The hub of an eight-armed passenger drone is a ring-shaped box beam, and this piece is its upper flange, lying 80 mm above the 2 mm floor plate that forms the lower one. From the hub's centre, eight clamp blocks, 100 mm square, sit at 575 mm radius, at 22.5° and every 45° on; each needs passage for four M8 bolts at ±40 mm radially and sideways, a 6 mm pin at its middle, and two M5 screws 22.5 mm outboard of the middle and 35.5 mm to each side. Box girders 40 mm wide run between the blocks with their centre lines 545 mm from the centre; each arm can bring in 1,520 N m, a housing stands 609 mm out on the flats, the middle must stay open for equipment, and we build twelve a year in salt air.

Each arm's moment splits into the two girders beside it: 1,520 / (2 × sin 22.5°) = 1,986 N m. Over 82.5 mm between the flanges' mid-planes that is 24 kN of pull or push in this plate.

I make it from 3 mm 6061, cut in one piece by laser, so no joint interrupts that force. Between the blocks it is a band 60 mm wide, which gives 134 MPa against a yield of 240. The band overlaps the girder by 10 mm on each side, and its underside is left unpainted for bonding.

Over each block the band widens into a 104 mm square pad. Even where a row of bolt and screw holes crosses it, about 80 mm of width remains, more than in the band.

The holes are 9 mm for the bolts, 5.5 mm for the screws and 6.2 mm for the pin. All corners of the outline have a 4 mm radius, to soften the change of width.

The part in CadQuery (millimetres):

```python
"""Hub ring."""

from math import cos, pi

import cadquery as cq

ARMS = 8
FIRST_ARM = 22.5
RED_FROM = 525
PIN_HOLE = 6.2
GIRDER_FLAT = 545
FLANGE_W, FLANGE_T, FLANGE_CORNER = 60, 3, 4
ROOT_L = 100
ROOT_BOLT = 40
JAW_SCREW_X = 22.5
JAW_SCREW_Y = 35.5
CLEAR = {3: 3.4, 4: 4.5, 5: 5.5, 6: 6.6, 8: 9}
SIDES = (1, -1)
SECTOR = 360 / ARMS
ROOT_R = RED_FROM + ROOT_L / 2
SPOKES = [cq.Location((0, 0, 0), (0, 0, 1), FIRST_ARM + SECTOR * k) for k in range(ARMS)]
ROOTS = [spoke * cq.Location((ROOT_R, 0, 0)) for spoke in SPOKES]
HEAD_WASHERS = [root * cq.Location((ROOT_BOLT, s * ROOT_BOLT, 0)) for root in ROOTS for s in SIDES]
ROOT_SEATS = [washer * cq.Location((-2 * ROOT_BOLT, 0, 0)) for washer in HEAD_WASHERS]
JAW_SCREWS = [root * cq.Location((JAW_SCREW_X, s * JAW_SCREW_Y, 0)) for root in ROOTS for s in SIDES]


def ring_corners(flat):
    """Corners, one on each spoke, of the polygon whose sides lie at flat from the centre."""
    corner = cq.Location((flat / cos(pi / ARMS), 0, 0))
    return [(spoke * corner).toTuple()[0] for spoke in SPOKES]


def make_hub_ring():
    pads = cq.Workplane("XY").pushPoints(ROOTS).rect(ROOT_L + 4, ROOT_L + 4).extrude(FLANGE_T)
    ring = (
        cq.Workplane("XY")
        .polyline(ring_corners(GIRDER_FLAT + FLANGE_W / 2))
        .close()
        .polyline(ring_corners(GIRDER_FLAT - FLANGE_W / 2))
        .close()
        .extrude(FLANGE_T)
        .union(pads)
        .edges("|Z")
        .fillet(FLANGE_CORNER)
    )
    return (
        ring.faces(">Z")
        .workplane(origin=(0, 0, 0))
        .pushPoints(HEAD_WASHERS + ROOT_SEATS)
        .hole(CLEAR[8])
        .pushPoints(ROOTS)
        .hole(PIN_HOLE)
        .pushPoints(JAW_SCREWS)
        .hole(CLEAR[5])
    )


result = make_hub_ring()
```
